Inside each spring balancer of a robot arm, two nested compression springs push on a disc at the end of a pull rod. Please design that disc. Each robot has two balancers, so we need 400 a year.

Datum is the face where the outer spring sits; the springs lie below it. The outer spring is 185 outside and 151 inside, the inner one 135 and 111. The inner spring's seat is 6 mm below the outer's. Both must stay centred.

The rod is a structural steel tube, 50 outside, and ends 24 mm above the datum. It is guided elsewhere, so the disc must not touch the cylinder, which has a bore of 193.7. The cylinder's head is 40 mm above the datum when the springs are longest.

At full stroke the outer spring brings 6.5 kN and the inner one 2.9 kN, at every swing of the arm. During fitting, two M10 screws push on the upper face at a radius of 72.

The part is round throughout, so I turn it from S355, which welds well to the rod. Its bore of 50.2 mm slips over the tube. The tube stands 6 mm above the 18 mm disc, which leaves a corner for a fillet weld.

Two steps on the spring side do the centring. The first is 149 mm across and 6 mm high, inside the outer spring. Its end face is the inner spring's seat, and a second step of 108 mm, again 6 mm high, enters that spring. Both springs keep 2 to 3 mm of play on the diameter.

The rim is 188 mm, which covers the outer spring and stays 2.8 mm clear of the cylinder all round.

The steps also thicken the middle to 30 mm, where the bending is greatest. The springs bring about 490 N·m round the 157 mm circumference of the rod, or some 21 MPa. The upper face is plain, so the fitting screws can bear anywhere on their circle.

The model, in FreeCAD:

```python
"""Piston. The datum, the outer spring's seat, lies at z = -140; z points up, away from the springs."""

import FreeCAD as App
import Part
from FreeCAD import Vector

ROD_D = 50
PISTON_Z = (-140, -122)
OUTER_SPIGOT, INNER_SPIGOT, SPRING_STEP = 149, 108, 6  # two steps on the lower side centre the springs
PISTON_PROFILE = [(ROD_D + 0.2, PISTON_Z[0] - 2 * SPRING_STEP, 1), (INNER_SPIGOT, PISTON_Z[0] - 2 * SPRING_STEP, 1), (INNER_SPIGOT, PISTON_Z[0] - SPRING_STEP),
                  (OUTER_SPIGOT, PISTON_Z[0] - SPRING_STEP, 1), (OUTER_SPIGOT, PISTON_Z[0]), (188, PISTON_Z[0], 1), (188, PISTON_Z[1], 2), (ROD_D + 0.2, PISTON_Z[1], 1)]


def chamfered(profile):
    """The corners (diameter, z) of a turned profile; a third number breaks that corner."""
    out = []
    for k, (d, z, *edge) in enumerate(profile):
        for other in (profile[k - 1], profile[(k + 1) % len(profile)]) if edge else ():
            step = Vector((other[0] - d) / 2, 0, other[1] - z).normalize() * edge[0]
            out.append((round(d + 2 * step.x, 4), round(z + step.z, 4)))
        if not edge:
            out.append((d, z))
    return out


def half_section(profile):
    points = [Vector(d / 2, 0, z) for d, z in chamfered(profile)]
    return Part.Face(Part.makePolygon(points + points[:1]))


result = half_section(PISTON_PROFILE).revolve(Vector(0, 0, 0), Vector(0, 0, 1), 360)
Part.show(result)
```
